- Carries two D-sub sockets, 25-way and 9-way, in the side of a cast aluminium cover.
- Datum: the middle of its seat. The seat is a recess of 45 × 77 mm, 1.6 mm deep, with R4 corners. The window inside it is 36 × 57 mm. Two M3 clearance holes lie on the long centre line, 33.5 mm from the middle.
- The sockets go in from behind. Their flanges are 12.5 mm wide and 53 and 31 mm long; jack posts with M3 threads stand 47 and 25 mm apart.
- Mating plugs have hoods up to 16 mm wide, and both may be in at once.
- Plugging pushes with up to 100 N. The sockets' shells must be earthed to the cover.
- Indoors, wiped clean; 500 a year.

Both sockets lie lengthways, side by side, 10 mm each way from the middle. At 20 mm apart their plugs have 4 mm between the hoods, and the two flanges together take 32.5 mm of the 36 mm window.

The plate is 44 × 76 mm, half a millimetre clear of the recess all round. At 1.5 mm thick it lies just below the cover's face. The window's rim backs it on all sides, so plugging forces go into the casting and not into the two screws.

Bare 304 needs no paint that would break the earth path, and it stands wiping. Everything is a flat outline, so one laser program cuts it and tumbling takes the burrs off. The D openings are 0.4 mm larger all round than the shells. The screw holes are Ø3.4, which lets the sockets settle before they are tightened.

The model, in CadQuery:

```python
"""Socket plate."""

import cadquery as cq

TRAY_T = 1.5
SOCKET_PLATE = (44, 76)
SOCKET_SCREWS = [(0, -33.5), (0, 33.5)]
TOOL_SOCKET, SERVICE_SOCKET = (10, 47), (-10, 25)  # D-sub 25 and 9: place across their plate, and screw pitch
METRIC = {3: (0.5, 3.4, 5.5, 2.5, 6.5), 4: (0.7, 4.5, 7, 3, 8), 5: (0.8, 5.5, 8.5, 4, 9), 6: (1, 6.6, 10, 5, 11), 8: (1.25, 9, 13, 6, 15)}


def socket_shell(pitch, grow=0):
    """The D of a D-sub socket whose screws stand pitch apart."""
    half, high = pitch / 2 - 4 + grow, 4 + grow
    return [(-high, -half), (high, -half + 1.4), (high, half - 1.4), (-high, half)]


plate = (
    cq.Workplane("XY")
    .box(*SOCKET_PLATE, TRAY_T, centered=(True, True, False))
    .edges("|Z")
    .fillet(3.5)
    .faces(">Z")
    .workplane(origin=(0, 0, 0))
    .pushPoints(SOCKET_SCREWS)
    .hole(METRIC[3][1])
)

for x, pitch in (TOOL_SOCKET, SERVICE_SOCKET):
    shell = (
        cq.Workplane("XY", origin=(x, 0, 0))
        .polyline(socket_shell(pitch, 0.4))
        .close()
        .extrude(TRAY_T)
        .edges("|Z")
        .fillet(2)
    )
    plate = (
        plate.cut(shell)
        .faces(">Z")
        .workplane(origin=(0, 0, 0))
        .pushPoints([(x, s * pitch / 2) for s in (-1, 1)])
        .hole(METRIC[3][1])
    )

result = plate
```
